- Carries a launcher's upright gearmotor beside and above its barrel. Datum: bore axis at the breech; X to the muzzle, Y to the far side.
- Motor, 0.3 kg, 36 across, on top at (27, −32), shaft down: 20 mm pilot, four M3 at radius 14, diagonal.
- Barrel walls below: tabs 10 × 3 at X 11 and 28, Y ±10.6.
- Rear plate: tabs 14 × 3 at X −1.5, Y −34 and 6.
- Bracket below, X 47 to 56, but X 45 to 60 beside the barrel, to Y −23: M3 at (51.5, −19) and (51.5, −42).
- Four long M3 screws with 5 mm spacers: (2.5, −52), (49, −52), (7.5, 17.5), (30, 17.5).
- A sweet inlet, 18 mm square, passes through at (52, 0).
- Worst load: a 30 N knock along Y, 71 mm above the plate.
- All tabs are 3 mm high.
- One a year.

Tabs 3 mm high ask for a 3 mm plate, and every neighbour comes from straight above or below. Laser-cut MDF meets both, and it glues to the barrel walls.

The outline follows the supports. It reaches to Y −57 for the outer screws, to X 56 to cover the bracket's arm, and over the barrel to X 65, which leaves about 4 mm of board beyond the inlet's 18.2 mm opening. On the far side it ends at Y 23, past the screws there.

The motor's pilot sits in a 20.2 mm hole, which takes its side load; the screws pass through 3.4 mm holes. Tab slots have 0.2 mm of play.

The knock is the hard case: 30 N × 71 mm = 2.1 N m. Through the motor's centre about 40 mm of board width remains. If both sides share evenly, that is 1065 N mm / 59 mm³ = 18 MPa, against some 23 MPa for MDF. The margin is thin, so it has to be tested.

CAD program (FreeCAD, mm):

```python
"""Motor plate. Origin: on its underside, 12 mm above the bore's axis at the breech."""

import math
import FreeCAD as App
import Part
from FreeCAD import Vector

THIN = 3
PLAY = 0.2  # on tabs, pilot and inlet
M3_HOLE = 3.4
LINER = 18
BARREL_IN = LINER + PLAY
PORT_AT = 52
TOP_TABS = (11, 28)
TOP_TAB = 10
MUZZLE_RIM = 3.5
FUNNEL_TO = 64
GEAR_AT, GEAR_Y = 27, -32
NEAR_POSTS = [(2.5, -52), (49, -52)]
FAR_POSTS = [(7.5, 17.5), (30, 17.5)]
POSTS = NEAR_POSTS + FAR_POSTS
CAGE_NEAR, CAGE_FAR, CAGE_BACK, CAGE_FRONT = -57, 23, -7, 56
KNEE_T = 9
KNEE_SCREWS = (-19, -42)
KNEE_AT = CAGE_FRONT - KNEE_T / 2
REAR_NEAR, REAR_TABS, REAR_TAB = -47, (-34, 6), 14
FIRE_PILOT_D = 20
FIRE_SCREW_R = 14


def polar(r, angle):
    return r * math.cos(math.radians(angle)), r * math.sin(math.radians(angle))


def four(r):
    """Four places on a circle, on the diagonals."""
    return [polar(r, 45 + 90 * k) for k in range(4)]


def round_hole(x, y, d):
    return Part.makeCylinder(d / 2, THIN, Vector(x, y, 0))


def slot(x, y, dx, dy):
    """Rectangular opening, centred on x, y."""
    return Part.makeBox(dx, dy, THIN, Vector(x - dx / 2, y - dy / 2, 0))


def cage_holes():
    """Holes for the four long screws, slots for the rear plate's tabs."""
    holes = [round_hole(x, y, M3_HOLE) for x, y in POSTS]
    holes += [slot(-THIN / 2, y, THIN + PLAY, REAR_TAB + PLAY) for y in REAR_TABS]
    return holes


lobe, half = FUNNEL_TO + 1, BARREL_IN / 2 + THIN + MUZZLE_RIM
outline = [(-THIN, CAGE_NEAR), (CAGE_FRONT, CAGE_NEAR), (CAGE_FRONT, -half), (lobe, -half), (lobe, CAGE_FAR),
           (CAGE_BACK, CAGE_FAR), (CAGE_BACK, REAR_NEAR)]
points = [Vector(x, y, 0) for x, y in outline]
plate = Part.Face(Part.makePolygon(points + points[:1])).extrude(Vector(0, 0, THIN))

holes = cage_holes()
holes.append(round_hole(GEAR_AT, GEAR_Y, FIRE_PILOT_D + PLAY))
holes += [round_hole(GEAR_AT + x, GEAR_Y + y, M3_HOLE) for x, y in four(FIRE_SCREW_R)]
for x in TOP_TABS:
    for side in (-1, 1):
        holes.append(slot(x, side * (BARREL_IN + THIN) / 2, TOP_TAB + PLAY, THIN + PLAY))
holes.append(slot(PORT_AT, 0, BARREL_IN, BARREL_IN))
holes += [round_hole(KNEE_AT, y, M3_HOLE) for y in KNEE_SCREWS]

result = plate.cut(holes)
Part.show(result)
```
